Wanted: the finger dial that sets a tonearm's side bias. Datum: the deck's top face, on the dial's axis.

- A crank shaft comes up through the deck: a D, 5.9 mm across with its flat 1.95 mm from the axis, ending at 2.5 mm. A 2.2 mm tapping screw, with a head 4.2 mm across and 1.8 mm high, goes into it from above.
- A wave washer, 6.4 × 12 mm, lies round the shaft. It needs a gap of 0.6 mm, and its friction holds the setting.
- A fixed stop pin, 3 mm across and 2.5 mm high, stands 7.7 mm from the axis. The dial must stop against it 55° either side of the middle.
- An index line on the deck begins 12.7 mm from the axis. Seen from above, it lies 90° anticlockwise from the stop pin. With the dial in the middle, the shaft's flat faces away from it.

The scale has "off" at +55°, then eight settings 12° apart from +34° to −50°. It is turned with one finger and read from above; plus means turned anticlockwise. 3,000 a year.

Knurl, scale, stops and socket all come out of one mould, so the dial is black ABS, injection-moulded.

It is 23 mm across and 5.4 mm high, and its rim ends 1.2 mm short of the index. The rim has 48 straight flutes for the finger, which draw straight out of the mould. Nine marks, 0.3 mm deep, are sunk into the top.

The D-shaped socket is 1.9 mm deep. Its end seats on the shaft at 2.5 mm, which leaves exactly 0.6 mm under the dial for the washer. The screw clamps a web 1.5 mm thick, and its head lies in a recess 2 mm deep, just below the surface.

The underside is hollow, with a 1.8 mm roof, so that the top does not sink. For the same reason the two stop ribs are only 1 mm thick where they meet the roof, 56% of it. About 60% is the usual limit; at 1.6 mm they would be at 89%, and the top would sink above them. The stop pin runs in this hollow, and two ribs, placed 55° either side, meet it. The stops are thus out of sight and need no extra piece.

The model, in CadQuery:

```python
"""Skate dial.

z = 0 is the dial's underside, 0.6 mm above the deck's top face.
Drawn in the middle setting: the index lies toward -X, the stop pin toward +Y.
"""

from math import radians, sqrt, tan
import cadquery as cq

DIAL_D = 23
DIAL_H = 5.4
DIAL_SWING = 55
DIAL_TICKS = [DIAL_SWING, *range(34, -DIAL_SWING, -12)]  # off; then the bias for 0.5 to 4 g
DIAL_STOP_D = 3
DIAL_FLOOR = 3.4


def turned(*points):
    """A solid of revolution about z from (radius, height) points."""
    return cq.Workplane("XZ").polyline(points).close().revolve(360, (0, 0, 0), (0, 1, 0))


def peg(d, z0, z1, draft=1):
    """A round boss or core, d across at z0, that narrows toward z1."""
    return turned((0, z0), (d / 2, z0), (d / 2 - abs(z1 - z0) * tan(radians(draft)), z1), (0, z1))


def d_shape(d, flat):
    y = sqrt((d / 2) ** 2 - flat**2)
    return cq.Workplane("XY").moveTo(flat, -y).threePointArc((-d / 2, 0), (flat, y)).close()


r = DIAL_D / 2
p = peg(DIAL_D, 0, DIAL_H).faces(">Z").edges().chamfer(0.8)

inside = turned((5, 0), (r - 1.8, 0), (r - 1.9, DIAL_H - 1.8), (5.15, DIAL_H - 1.8))
p = p.cut(inside.faces(">Z").edges().fillet(0.5))

for side in (-1, 1):  # two ribs meet the stop; 1 mm thick at the roof, against sink marks
    rib = (
        cq.Workplane("XY", origin=(0, 0, 0.6))
        .center(7.2, side * (DIAL_STOP_D + 0.95) / 2)
        .rect(6, 0.9)
        .extrude(3, taper=-1)
        .rotate((0, 0, 0), (0, 0, 1), 90 + side * DIAL_SWING)
    )
    p = p.union(rib)

p = p.cut(d_shape(6, 2).extrude(1.9))
p = p.cut(peg(6.5, DIAL_H, DIAL_FLOOR))
p = p.cut(cq.Workplane("XY").circle(1.2).extrude(DIAL_H))

notch = peg(1.1, DIAL_H, 0.8, 2).val()
p = p.cut(
    cq.Workplane("XY")
    .polarArray(r + 0.05, 0, 360, 48)
    .eachpoint(lambda loc: notch.moved(loc))
)

for turn in DIAL_TICKS:
    tick = (
        cq.Workplane("XY", origin=(3 - r, 0, DIAL_H))
        .rect(2.5, 0.5)
        .extrude(-0.3)
        .rotate((0, 0, 0), (0, 0, 1), -turn)
    )
    p = p.cut(tick)

result = p
```
